Please design the short shaft through which a belt pulley drives a small bevel gear in a robot's wrist.

Measure along its axis from the point where the two bevel axes cross. The gear's 8.04 mm bore runs from 8 to 20 mm, and an M3 set screw at 16 mm holds it. Its back face must sit at 20 mm for the teeth to mesh. Two 688 bearings, with inner rings of 8 x 10.6 mm, sit at 22 to 27 and 37 to 42 mm. The pulley fills 42 to 51 mm, with an 8.02 mm bore and a keyway for a 2 x 2 x 8 mm key.

Peak torque is 0.53 N m at up to 5,000 rpm. At the teeth, 65 N act sideways at 8.5 mm, and 16 N toward the bearings. The belt pulls up to 75 N at 47 mm. Sealed and greased. Yearly need: 200.

Everything on this shaft has an 8 mm bore, so it is one diameter, 8.005 mm, with a single collar. It is turned from 303 stainless bar, which cuts freely and needs no plating on the bearing seats.

The collar is 10 mm across and runs from 20 to 22 mm. One face sets the gear's mounting distance. The other passes the gear's thrust to the first bearing, and touches only its inner ring.

The gear overhangs the first bearing's middle by 16 mm. Bending there is 65 × 16 = 1,040 N mm, or 32 × 1,040 / (π × 8³) = 21 MPa. Torsion adds about 5 MPa, and the belt's overhang is shorter, so strength is ample.

A flat 0.5 mm deep, from 8 to 19 mm, takes the gear's set screw. At the other end a keyseat 1.2 mm deep holds the pulley's key. The shaft ends flush with gear and pulley, at 8 and 51 mm.

The part in build123d (millimetres):

```python
"""Cross shaft. Along z from the wrist centre; a flat for the mitre gear, and a keyseat for the pulley."""

from typing import NamedTuple
from build123d import *

X, Y, Z = Vector(1, 0, 0), Vector(0, 1, 0), Vector(0, 0, 1)
ADD = Mode.ADD
CUT = Mode.SUBTRACT
LEAD_IN = 0.5
PRESS = 0.01  # half of it goes on the shaft's diameter, for the bearing seats (k5)
MITRE_BACK = 20
SHAFT_D = 8


class Key(NamedTuple):
    """A square parallel key, DIN 6885 A: P9 in the shaft, JS9 in the hub."""
    size: str
    wide: float
    long: float
    in_shaft: float
    in_hub: float


KEYS, KEY_INSET = {14: Key("Large", 5, 12, 3, 2.3), 10: Key("Medium", 3, 12, 1.8, 1.4), 8: Key("Small", 2, 8, 1.2, 1)}, 0.8  # by shaft; from the shaft's end


def seat(at, way, x_dir=None):
    """The plane that a part sits on; its z is the part's axis."""
    return Plane(origin=at, z_dir=way, x_dir=x_dir or (Y if abs(way.X) else X))


def block(xs, ys, zs, mode=ADD):
    add(Solid.make_box(*(abs(b - a) for a, b in (xs, ys, zs)), Plane((min(xs), min(ys), min(zs)))), mode=mode)


def outline(points, radius=0):
    with BuildSketch() as sketch:
        with BuildLine():
            Polyline(*points, close=True)
        make_face()
        if radius:
            fillet(sketch.vertices(), radius)
    face = sketch.face()
    return face if face.normal_at().Z > 0 else -face


def turned(profile, mode=ADD):
    """Revolves (radius, z) points about z."""
    revolve(Plane.XZ * outline(profile), Axis.Z, mode=mode)


SHAFT_R = (SHAFT_D + PRESS / 2) / 2
SHAFT_ENDS, GEAR_FLAT, FLAT = (8, 51), (8, 19), 0.5
SHAFT_PROFILE = [(0, SHAFT_ENDS[0]), (3.5, SHAFT_ENDS[0]), (SHAFT_R, SHAFT_ENDS[0] + LEAD_IN), (SHAFT_R, MITRE_BACK), (5, MITRE_BACK), (5, MITRE_BACK + 2), (SHAFT_R, MITRE_BACK + 2),
                 (SHAFT_R, SHAFT_ENDS[1] - LEAD_IN), (3.5, SHAFT_ENDS[1]), (0, SHAFT_ENDS[1])]


def key_outline(shaft_d):
    with BuildSketch() as sketch:
        SlotOverall(KEYS[shaft_d].long, KEYS[shaft_d].wide)
    return sketch.face()


def key_bed(shaft_d):
    """The keyseat's floor, on the +x side of a shaft that ends at z = 0."""
    key = KEYS[shaft_d]
    return seat((shaft_d / 2 - key.in_shaft, 0, -KEY_INSET - key.long / 2), X, Z).location


def keyseat(shaft_d, end):
    extrude(end.location * key_bed(shaft_d) * key_outline(shaft_d), shaft_d, mode=CUT)


with BuildPart() as shaft:
    turned(SHAFT_PROFILE)
    block((SHAFT_D / 2 - FLAT, SHAFT_D), (-4, 4), GEAR_FLAT, CUT)
    keyseat(SHAFT_D, Plane.XY.offset(SHAFT_ENDS[1]))

result = shaft.part
```
